- A removable cover low on a robot's back, with its main switch, charging socket and reset button; warm air leaves through it.
- Datum: the opening's middle, 620 above the floor.
- Opening: 150 × 150, corners of 16, in a curved shell 3 thick (surface supplied).
- Frame behind the shell, seen from straight behind the robot: M3 threads whose axes cross the skin's outside 64 to each side, 64 above and below, and stand square to it. Its window, about the same middle, is 134 wide and 110 high.
- Switch: 19 mm thread, collar 22. Socket: 12 mm thread, collar 15. Button: 16 mm thread, collar 19. Each is held by a nut behind and needs a flat seat.
- Behind the lower half, 90 mm are free.
- Air: a fan draws in through about 1,000 mm² of holes in front.
- Load: a thumb on the switch; plugging daily.
- Painted like the shell. 120 a year.

The skin is curved, but three fittings want flat seats on both sides. A piece cut from formed sheet can't offer those, so I print the hatch in PA12 and paint it.

It follows the shell's surface, 3 mm thick and 148.8 square, which leaves a seam of 0.6 all round. The fittings sit in a row 26 mm below the middle, 36 apart, where there is depth for them. Each has a round flat sunk 1 mm under the skin and a pad behind it, which makes the wall 4 mm thick there. The holes are 19.3, 12.3 and 16.3 mm.

Above them six slots of 84 × 4 mm let the air out. Together they open about 2,000 mm², twice the intake, so the hatch doesn't throttle the fan.

Four 3.4 mm holes meet the frame's threads. Their screw heads sit in flat recesses 7 mm across and 0.8 deep, which gives them a square seat on the curve.

The model, in FreeCAD:

```python
"""Hatch, drawn in its place on the robot: the origin is on the floor under the robot's middle, Z points up, and the opening's middle is at z = 620."""

import FreeCAD as App
import Part
from FreeCAD import Vector
import math

# the robot faces -Y, and its left arm is at +X
CLEAR = {2: 2.4, 2.5: 2.9, 3: 3.4, 4: 4.5, 5: 5.5, 6: 6.6}  # clearance holes
HIP_Z = 522
TORSO = [
    (500, -235, 235, -236, 236, 2, 2),
    (HIP_Z, -231, 231, -231, 231, 2, 2),
    (550, -225, 225, -223, 223, 2, 2),
    (614, -205, 205, -197, 196, 2.05, 2.05),
    (678, -182, 182, -167, 163, 2.15, 2.15),
    (742, -157, 157, -137, 131, 2.3, 2.3),
    (776, -146, 146, -126, 118, 2.4, 2.4),
    (806, -143, 143, -123, 112, 2.45, 2.45),
    (840, -145, 145, -125, 109, 2.5, 2.5),
    (902, -155, 155, -139, 111, 2.6, 2.6),
    (966, -170, 170, -163, 114, 2.8, 2.8),
    (1030, -185, 185, -192, 117, 3.1, 3),
    (1084, -194, 194, -213, 120, 3.4, 3.2),
    (1118, -197, 197, -219, 122, 3.5, 3.2),
    (1140, -199, 199, -222, 123, 3.5, 3.2),
]
SHELL = 3
SEAM = 0.6
HATCH, HATCH_CORNER, HATCH_Z = (150, 150), 16, 620


def blend(rows):
    """A smooth run through the rows that never overshoots them: the row at any distance along it, and its length."""
    steps = [math.hypot(b[0] - a[0], max(abs(v - u) for u, v in zip(a[1:5], b[1:5]))) for a, b in zip(rows, rows[1:])]
    rates = [[(v - u) / h for u, v in zip(a, b)] for a, b, h in zip(rows, rows[1:], steps)]
    slopes = [rates[0], *([2 * p * q / (p + q) if p * q > 0 else 0 for p, q in zip(a, b)] for a, b in zip(rates, rates[1:])), rates[-1]]
    run = [0]
    for step in steps:
        run.append(run[-1] + step)

    def row(s):
        k = min(max(sum(r <= s for r in run) - 1, 0), len(steps) - 1)
        t, h = (s - run[k]) / steps[k], steps[k]
        return [(1 + 2 * t) * (1 - t) ** 2 * a + t * (1 - t) ** 2 * h * p + t * t * (3 - 2 * t) * b + t * t * (t - 1) * h * q for a, b, p, q in zip(rows[k], rows[k + 1], slopes[k], slopes[k + 1])]

    return row, run[-1]


def on_row(row, turn, mid):
    """The point of a row's outline at that angle; mid is the y of its widest line."""
    z, x0, x1, y0, y1, front, back = row
    c, s = math.cos(turn), math.sin(turn)
    n, deep = (front, mid - y0) if s < 0 else (back, y1 - mid)
    r = (abs(c) ** n + abs(s) ** n) ** (-1 / n)
    return Vector((x0 + x1) / 2 + (x1 - x0) / 2 * r * c, mid + deep * r * s, z)


def height_on(rows, z):
    """How far along the rows that height lies."""
    row, length = blend(rows)
    low, high = 0, length
    for _ in range(30):
        low, high = ((low + high) / 2, high) if row((low + high) / 2)[0] < z else (low, (low + high) / 2)
    return low


def on_skin(row, s, turn, mid):
    """A point of the surface, and the way out of it."""
    normal = (on_row(row(s), turn + 0.02, mid) - on_row(row(s), turn - 0.02, mid)).cross(on_row(row(s + 1), turn, mid) - on_row(row(s - 1), turn, mid))
    return on_row(row(s), turn, mid), normal.normalize()


def spline(points, first, last):
    """A cubic spline that passes the points at parameters 0, 1, 2..., with the given derivatives at its ends."""
    n = len(points) - 1
    ways = [first] + [(points[i + 1] - points[i - 1]) * 0.5 for i in range(1, n)] + [last]
    for _ in range(40):
        for i in range(1, n):
            ways[i] = ((points[i + 1] - points[i - 1]) * 3 - ways[i - 1] - ways[i + 1]) * 0.25
    poles = [points[0], points[0] + first * (1 / 3)]
    for i in range(1, n):
        poles.append(points[i] * 2 - points[i + 1] + (ways[i] * 2 + ways[i + 1]) * (1 / 3))
    poles += [points[n] - last * (1 / 3), points[n]]
    curve = Part.BSplineCurve()
    curve.buildFromPolesMultsKnots(poles, [4] + [1] * (n - 1) + [4], [float(i) for i in range(n + 1)], False, 3)
    return curve.toShape()


def skin(rows, wall, span, count, points, patches, mid):
    """A smooth solid through the rows, between the heights of span; with wall, the room inside it."""
    row, length = blend(rows)
    start, end = (height_on(rows, z) for z in span)
    wires, part = [], points // patches
    for i in range(count):
        s = start + (end - start) * i / (count - 1)
        ring = [p - out * wall for p, out in (on_skin(row, s, 2 * math.pi * k / points + 1, mid) for k in range(points))]
        if i in (0, count - 1):
            ring = [Vector(p.x, p.y, row(s)[0] + (-wall if i else wall)) for p in ring]
        ways = [((ring[(k + 1) % points] - ring[k - 1]) * 8 - (ring[(k + 2) % points] - ring[k - 2])) * (1 / 12) for k in range(points)] * 2
        wires.append(Part.Wire([spline((ring * 2)[k:k + part + 1], ways[k], ways[k + part]) for k in range(0, points, part)]))
    return Part.makeLoft(wires, True, False, False, 8)


def hip_skin(wall=0):
    return skin(TORSO, wall, (500, 1008), 21, 42, 6, 0)


def turn_at(z, x, side, rows=TORSO):
    """The angle at which the torso has that x, in front (-1) or behind (1)."""
    row, low, high = blend(rows)[0](height_on(rows, z)), 0, math.pi
    for _ in range(30):
        low, high = ((low + high) / 2, high) if on_row(row, (low + high) / 2, 0).x > x else (low, (low + high) / 2)
    return side * low


def behind(x, z, rows=TORSO):
    """The point on the torso's back at that x and height, and the way out of it."""
    return on_skin(blend(rows)[0], height_on(rows, z), turn_at(z, x, 1, rows), 0)


def sunk(seat, depth):
    point, out = seat
    return point - out * depth


def corners(w, h):
    return [(x * w / 2, y * h / 2) for x in (-1, 1) for y in (-1, 1)]


def rod(d, at, way, length):
    return Part.makeCylinder(d / 2, length, at, way)


def tile(w, h, radius, z, start, end):
    """A block from start to end along Y, with its middle at that height and its corners rounded."""
    box = Part.makeBox(w, end - start, h, Vector(-w / 2, start, z - h / 2))
    return box.makeFillet(radius, [e for e in box.Edges if e.BoundBox.YLength > 1])


def panel_seat(shape, seat, hole, pad):
    """Flat faces on both sides of a shell, and the hole, for a part that a nut holds."""
    out = seat[1]
    shape = shape.fuse(rod(pad + 4, sunk(seat, 2), out * -1, 3))
    shape = shape.cut(rod(pad, sunk(seat, 1), out, 6))
    return shape.cut(rod(hole, sunk(seat, 10), out, 12)).removeSplitter()


HATCH_SEATS = [behind(x, HATCH_Z + z) for x, z in corners(HATCH[0] - 22, HATCH[1] - 22)]
SOCKET_SEAT, SWITCH_SEAT, RESET_SEAT = (behind(x, HATCH_Z - 26) for x in (36, 0, -36))

hatch = tile(HATCH[0] - 2 * SEAM, HATCH[1] - 2 * SEAM, HATCH_CORNER - SEAM, HATCH_Z, 60, 260)
hatch = hatch.common(hip_skin())
hatch = hatch.cut(hip_skin(SHELL))
for z in range(HATCH_Z + 2, HATCH_Z + 48, 9):
    hatch = hatch.cut(tile(84, 4, 1.5, z, 60, 260))  # the cooling air leaves here
hatch = panel_seat(hatch, SWITCH_SEAT, 19.3, 25)
hatch = panel_seat(hatch, SOCKET_SEAT, 12.3, 18)
hatch = panel_seat(hatch, RESET_SEAT, 16.3, 22)
for seat in HATCH_SEATS:
    hatch = hatch.cut(rod(CLEAR[3], sunk(seat, 5), seat[1], 7))
    hatch = hatch.cut(rod(7, sunk(seat, 0.8), seat[1], 3))

result = hatch.removeSplitter()
Part.show(result)
```
